Two folding blades must be held on top of a drone motor. At 4,300 rpm each pulls outward with 2,500 N. A strap above the blades shares half of that.

With z = 0 at the motor's flat top:
- Motor: four M3 threads on a 25 mm circle, and a centring stub of 15.94 mm, 2.5 mm high
- Blades: pivots 24 mm either side of the axis, eyes 38 mm across and 8 mm thick, free to swing
- On each pivot: a 22 mm washer, 1 mm thick, below and above the eye, then the 3 mm strap, with 6.02 mm holes, and a wave washer of 0.7 mm
- Pivot screw: 6 mm shoulder 16 mm long, then 9.5 mm of M5 thread

Any strap must fit any hub. The motor's top must not be touched by the screws. 1,600 a year.

The stack on the pivot uses 13.7 mm of the 16 mm shoulder, so 2.3 mm is left to sit in the hub. A close 6.02 mm seat takes it. Half the pull bears there with 1,250 / (6 × 2.3) = 91 MPa, which 6061-T6 carries; the M5 thread is spared the side load.

The height follows from the screw. At 12.5 mm its tip ends 0.7 mm above the motor. A hub 1 mm lower would let it touch.

Only the two pillars need that height. They are 22 mm across, like the washers. The rest is a 5 mm base, so the heads of the M3 screws end at 8 mm, well under the eyes at 13.5 mm. A 16 mm bore centres the hub on the stub.

Pillars, bore and holes are milled in one set-up, because the pivot holes must lie within a 0.02 mm position zone for straps to interchange. That has to be inspected. The strap's holes need the same zone: each hole may then be 0.01 mm out, and the 6 mm shoulder has just the 0.02 mm of play in its 6.02 mm holes to take both errors. With zones of 0.05 mm the holes could stand 0.05 mm apart, and the screws would bind.

The model, in CadQuery:

```python
"""Hub."""

import cadquery as cq

PILOT_D, HUB_PCD, HUB_BASE, HUB_H, HUB_W, HUB_D = 16, 25, 5, 12.5, 24, 34
PIVOT = 24
WASHER_T = 1
EYE_T = 8
STRAP_T = 3
SHOULDER, PIVOT_SEAT, WAVE_GAP = 16, 6.02, 0.7  # ISO 7379 6 x 16 on a DIN 137 wave washer
PIVOT_SINK = SHOULDER - WAVE_GAP - STRAP_T - EYE_T - 2 * WASHER_T
M3_CLEARANCE = 3.4
PIVOT_THREAD = 5  # threads stand at their major diameter
SIDES = (1, -1)
PILLAR_D = 22

pivots = [(s * PIVOT, 0) for s in SIDES]

hub_plan = (
    cq.Workplane("XY")
    .slot2D(2 * PIVOT + HUB_W, HUB_W)
    .extrude(HUB_BASE)
    .union(cq.Workplane("XY").circle(HUB_D / 2).extrude(HUB_BASE))
    .edges("|Z")
    .edges(cq.selectors.BoxSelector((-HUB_D / 2, -HUB_D / 2, 0), (HUB_D / 2, HUB_D / 2, HUB_BASE)))
    .fillet(6)
)

pillars = cq.Workplane("XY", origin=(0, 0, HUB_BASE)).pushPoints(pivots).circle(PILLAR_D / 2).extrude(HUB_H - HUB_BASE)

result = (
    hub_plan
    .faces(">Z")
    .workplane(origin=(0, 0, HUB_BASE))
    .hole(PILOT_D)
    .faces(">Z")
    .workplane(origin=(0, 0, HUB_BASE))
    .polarArray(HUB_PCD / 2, 45, 360, 4)
    .hole(M3_CLEARANCE)
    .union(pillars)
    .faces(">Z")
    .workplane(origin=(0, 0, HUB_H))
    .pushPoints(pivots)
    .cboreHole(PIVOT_THREAD, PIVOT_SEAT, PIVOT_SINK)
)
```
